In a parking payment kiosk, accepted coins fall into a removable box. This part surrounds the box so that the cabinet key alone does not give access to the money.

Datum: the middle of the box's front lower edge. Y runs toward the service door, z up from the shelf.

- The box is 110 wide, 240 long and 95 mm high. It slides on a flat 1.5 mm steel shelf, leaves toward +y, and needs a stop at y = 0.
- Its lock axis is at z = 61 on the rear face. The cam turns between y = 206.3 and 214.8 with a 45 mm tip radius. It points up when locked and sideways when open.
- Coins up to 26 mm arrive from above, centred at y = 43, through a tube 20 × 40 mm outside and 17 × 37 mm inside, long side along y.
- The box holds up to 120 N of coins; the shelf bears the weight.
- For rivets, the shelf has four slots 5 × 7 mm, long side along x, at x = ±69 and y = 30 and 210.
- An attendant with ordinary service tools must not be able to remove the part.
- Inside a vented outdoor cabinet: out of the rain, but damp. 150 a year.

The shelf already forms the floor, so the vault is a folded hat of 1.5 mm stainless 304, laser-cut and bent. Bare stainless suits damp and the rubbing of the box. Inside it is 113 × 96.5 mm, which leaves 1.5 mm on each side of the box and above it.

A tab folded down 20 mm at the front overlaps the box's edge by 17 mm and stops it at y = 0. At the other end the side walls flare out 7 mm each, to guide a heavy box in.

The roof has two openings. One is 17 × 37 mm and matches the coin tube, which is welded over it. The other is a slot 81 × 11.5 mm. The upright cam passes through it and stands 8 mm above the roof, so the roof itself holds the box. The slot leaves 1.5 mm before and behind the cam's full depth. Ahead of the cam's flat middle the gap is 6 mm, and at each side of its 48 mm wide tip the slot stands open for 16.5 mm, so through a bare slot coins could be fished out one after another with the cabinet key alone. A cap of 1.5 mm stainless, welded all round over the slot, prevents that. It is a folded channel with its ends welded shut, 84 × 15 mm and 10 mm high inside, and clears the cam's tip by 2 mm.

The 20 mm rims take four 4.8 mm blind rivets in 5 mm holes. Removing them means drilling.

CAD program (FreeCAD, mm):

```python
"""Coin vault. The coin box slides in until it meets the tab, whose inner face lies on y = 0."""

import FreeCAD as App
import Part
from FreeCAD import Vector

T = 1.5
BEND = 2 * T  # from an outer face to the start of its bend
CLEAR = 5
RIM = 20  # width of the riveted rims, and the tab's drop
GRIP = 25.2
CAM = 45
CAM_T = 4
CAM_RAMP = 4.5
CAP = (84, 15, 10)  # inside of the cap over the cam's slot

COIN_EXIT_Y = 115
COIN_BOX, VAULT_Y, VAULT_PLAY, VAULT_FLARE = (110, 240, 95), 72, 1.5, (7, 12)
VAULT_H = COIN_BOX[2] + VAULT_PLAY + T
CHUTE, VAULT_RIVETS = (20, 40), (138, 180)


def section(*points, t=T):
    """The section of a bent sheet. The points trace one face, and the metal lies to their left."""
    points = [Vector(*p) for p in points]
    left = [Vector(0, 0, 1).cross(b - a).normalize() for a, b in zip(points, points[1:])]
    curves, starts, ends = [], [], []
    for offset in (0, t):
        start = points[0] + left[0] * offset
        starts.append(start)
        for p, a, b in zip(points[1:], left, left[1:]):
            # signed radius of the traced face; both faces share the bend's centre
            r = 2 * t if a.cross(b).z > 0 else -t
            centre = p + (a + b) * (r / (1 + a.dot(b)))
            p1, p2, p3 = [centre - n * (r - offset) for n in (a, (a + b).normalize(), b)]
            curves += [Part.LineSegment(start, p1), Part.Arc(p1, p2, p3)]
            start = p3
        end = points[-1] + left[-1] * offset
        ends.append(end)
        curves.append(Part.LineSegment(start, end))
    curves += [Part.LineSegment(*starts), Part.LineSegment(*ends)]
    edges = Part.sortEdges([c.toShape() for c in curves])[0]
    return Part.Face(Part.Wire(edges))


def hat(width, height, rim=RIM, t=T):
    """Inside width and height; the rims lie on y = 0."""
    x = width / 2
    return section((-x - t - rim, 0), (-x, 0), (-x, height), (x, height), (x, 0), (x + t + rim, 0), t=t)


def block(x, y, width, length, height, z=0):
    """A box centred on x, y that stands on z."""
    return Part.makeBox(width, length, height, Vector(x - width / 2, y - length / 2, z))


def channel(y, width, length, height, radius):
    """A block on top of the vault, its upper edges along x rounded."""
    solid = block(0, y, width, length, height, VAULT_H)
    edges = [
        e for e in solid.Edges
        if e.BoundBox.ZMin > VAULT_H + height / 2 and e.BoundBox.XLength > e.BoundBox.YLength
    ]
    return solid.makeFillet(radius, edges)


width, length, _ = COIN_BOX
side, mouth = width / 2 + VAULT_PLAY, length + 2 * BEND

body = (
    hat(width + 2 * VAULT_PLAY, VAULT_H - T)
    .rotated(Vector(0, 0, 0), Vector(1, 0, 0), 90)
    .translated(Vector(0, T, 0))
    .extrude(Vector(0, length - BEND, 0))
)
tab = (
    section((RIM, VAULT_H), (-T, VAULT_H), (-T, VAULT_H - RIM))
    .rotated(Vector(0, 0, 0), Vector(1, 1, 1), 120)  # x to y, y to z
    .translated(Vector(BEND - width / 2, 0, 0))
    .extrude(Vector(width - 2 * BEND, 0, 0))
)
# the flared mouth
flare = (
    section((side + VAULT_FLARE[0], mouth + VAULT_FLARE[1]), (side, mouth), (side, length - RIM))
    .translated(Vector(0, 0, 3 * BEND))
    .extrude(Vector(0, 0, VAULT_H - 6 * BEND))
)

# the cap keeps fingers and tools out of the cam's slot: a folded channel, its ends welded shut
cam_y = length - GRIP - (CAM_T + CAM_RAMP) / 2
cap = channel(cam_y, CAP[0] + 2 * T, CAP[1] + 2 * T, CAP[2] + T, BEND).cut(channel(cam_y, *CAP, BEND - T))

cuts = [
    block(0, COIN_EXIT_Y - VAULT_Y, CHUTE[0] - 2 * T, CHUTE[1] - 2 * T, VAULT_H),
    block(0, cam_y, 1.8 * CAM, CAM_T + CAM_RAMP + 2 * VAULT_PLAY, VAULT_H),  # for the lock's cam
]
for x in (-VAULT_RIVETS[0] / 2, VAULT_RIVETS[0] / 2):
    for y in (-VAULT_RIVETS[1] / 2, VAULT_RIVETS[1] / 2):
        cuts.append(Part.makeCylinder(CLEAR / 2, T, Vector(x, length / 2 + y, 0)))

vault = body.fuse(tab).fuse(flare).fuse(flare.mirror(Vector(0, 0, 0), Vector(1, 0, 0)))
for tool in cuts:
    vault = vault.cut(tool)
vault = vault.fuse(cap).removeSplitter()

result = vault
Part.show(result)
```
